- Winds one tendon in while it pays another out, inside a small winch.
- Datum: the end face toward the motor.
- Drive: a D-shaft, 3 mm with its flat at 2.5 mm, giving 0.08 N·m. It is pushed in blind when a motor is exchanged.
- Tendons: two 0.4 mm braided cords, 30 N, about 63 mm of travel each. They leave at 2.7 mm from the axis, on opposite sides, in planes 1.8 and 4.6 mm from the datum.
- Housing: a room 10 mm across and 7 mm long, with a recess 5.3 mm across and 1.5 mm deep at the motor's end.
- Far end: a ball bearing with a 5 mm bore, 3 mm wide; its inner ring is 6.9 mm outside.
- It must stay centred without the motor.
- Six in each arm, 12 a year.

A 5 mm core puts the cord's middle at 2.7 mm, and 0.08 N·m / 2.7 mm gives the 30 N. The travel of 63 mm takes 3.7 turns. A groove 2 mm wide holds five side by side, so with nothing else in it the cord needn't climb on itself and change the radius.

Two outer flanges of 0.8 mm and a middle one of 2.3 mm make the spool 7.9 mm long and 9.6 mm across. Each cord is knotted through the middle flange, in one of two 1 mm holes that are drilled through all three. A knot is about 1.2 mm thick. Behind a middle flange of 0.8 mm it would lie in the other cord's groove and leave 0.8 mm there, room for two turns of the 3.7, and the rest would climb. So each knot has a pocket in the middle flange, 1.6 mm wide and 1.5 mm deep, milled in from the rim; the 0.8 mm left behind it holds the knot.

That is 1.5 mm too long for the housing in the brief. Its designer is asked to lengthen the room from 7 to 8.5 mm, which moves the bearing's seat by as much, and to let the second cord out 6.1 mm from the datum instead of 4.6 mm.

Flanges this thin, and a journal that is pressed into the bearing at 5.006 mm, call for turned metal. Aluminium turns easily and is light. The journal has a 6 mm shoulder that touches only the inner ring. A 5 mm nose at the other end keeps the spool centred while the shaft is out.

The D-bore is broached, with a 4 mm conical mouth that leads the shaft in. Tumbling takes off edges that would cut a cord. The journal wears a cap meanwhile, or it could lose the 0.006 mm that hold it in the bearing.

CAD program (CadQuery, mm):

```python
"""Spool."""

import cadquery as cq

SPOOL_D, SPOOL_CORE, SPOOL_FLANGE, SPOOL_GROOVE = 9.6, 5, 0.8, 2
POCKET_W, POCKET_DEPTH = 1.6, 1.5  # for a knot about 1.2 thick
SPOOL_MIDDLE = SPOOL_FLANGE + POCKET_DEPTH
SPOOL_L = 2 * SPOOL_FLANGE + SPOOL_MIDDLE + 2 * SPOOL_GROOVE
SPOOL_PLAY = 0.3
SPOOL_FIT = 0.06
KNOT_HOLE = 1
KNOT_R = 3.6
SPOOL_NOSE, SPOOL_MOUTH, SPOOL_SHOULDER, SPOOL_PRESS = 1.5, 4, 6, 0.006  # nose and journal keep it centred while the motor is out; the mouth leads the shaft in
BEARING_BORE = 5
BEARING_W = 3
SHAFT_D = 3
SHAFT_FLAT = 2.5
LEAD_IN = 0.3


def d_section(play):
    """The gearmotor's D-shaft, with its flat toward +x."""
    flat = SHAFT_FLAT - (SHAFT_D - play) / 2
    return (
        cq.Sketch()
        .circle((SHAFT_D + play) / 2)
        .push([(flat + SHAFT_D / 2, 0)])
        .rect(SHAFT_D, 2 * SHAFT_D, mode="s")
        .reset()
    )


def make_spool():
    """Two grooves, wound in opposite senses; each tendon is knotted through the middle flange."""
    rim, core = SPOOL_D / 2, SPOOL_CORE / 2
    journal = (BEARING_BORE + SPOOL_PRESS) / 2
    top = SPOOL_L + SPOOL_PLAY + BEARING_W
    profile = [(0, -SPOOL_NOSE), (BEARING_BORE / 2, -SPOOL_NOSE), (BEARING_BORE / 2, 0), (rim, 0)]
    for k in (0, 1):
        z = SPOOL_FLANGE + k * (SPOOL_MIDDLE + SPOOL_GROOVE)
        profile += [(rim, z), (core, z), (core, z + SPOOL_GROOVE), (rim, z + SPOOL_GROOVE)]
    profile += [
        (rim, SPOOL_L),
        (SPOOL_SHOULDER / 2, SPOOL_L),
        (SPOOL_SHOULDER / 2, SPOOL_L + SPOOL_PLAY),
        (journal, SPOOL_L + SPOOL_PLAY),
        (journal, top),
        (0, top),
    ]
    spool = (
        cq.Workplane("XZ")
        .polyline(profile)
        .close()
        .revolve(360, (0, 0), (0, 1))
        .faces(">Z")
        .edges()
        .chamfer(LEAD_IN)
    )

    mouth = cq.Solid.makeCone(
        SPOOL_MOUTH / 2, 0, SPOOL_MOUTH / 2, cq.Vector((SHAFT_FLAT - SHAFT_D) / 2, 0, -SPOOL_NOSE), cq.Vector(0, 0, 1)
    )
    bore = cq.Workplane("XY").placeSketch(d_section(SPOOL_FIT)).extrude(2 * SPOOL_L, both=True)
    spool = spool.cut(cq.Workplane(obj=mouth)).cut(bore)

    slot_l = POCKET_DEPTH + POCKET_W / 2
    for side in (1, -1):  # a pocket for each knot, milled in from the rim and open to the other cord's groove
        plane = cq.Plane(
            origin=(side * (KNOT_R - POCKET_W / 2), 0, (SPOOL_L - side * (POCKET_DEPTH - SPOOL_FLANGE)) / 2),
            xDir=(0, 0, side),
            normal=(side, 0, 0),
        )
        spool = spool.cut(cq.Workplane(plane).center(slot_l / 2, 0).slot2D(slot_l, POCKET_W).extrude(SPOOL_D / 2))

    holes = (
        cq.Workplane("XY")
        .pushPoints([(KNOT_R, 0), (-KNOT_R, 0)])
        .circle(KNOT_HOLE / 2)
        .extrude(2 * SPOOL_L, both=True)
    )
    return spool.cut(holes)


result = make_spool()
```
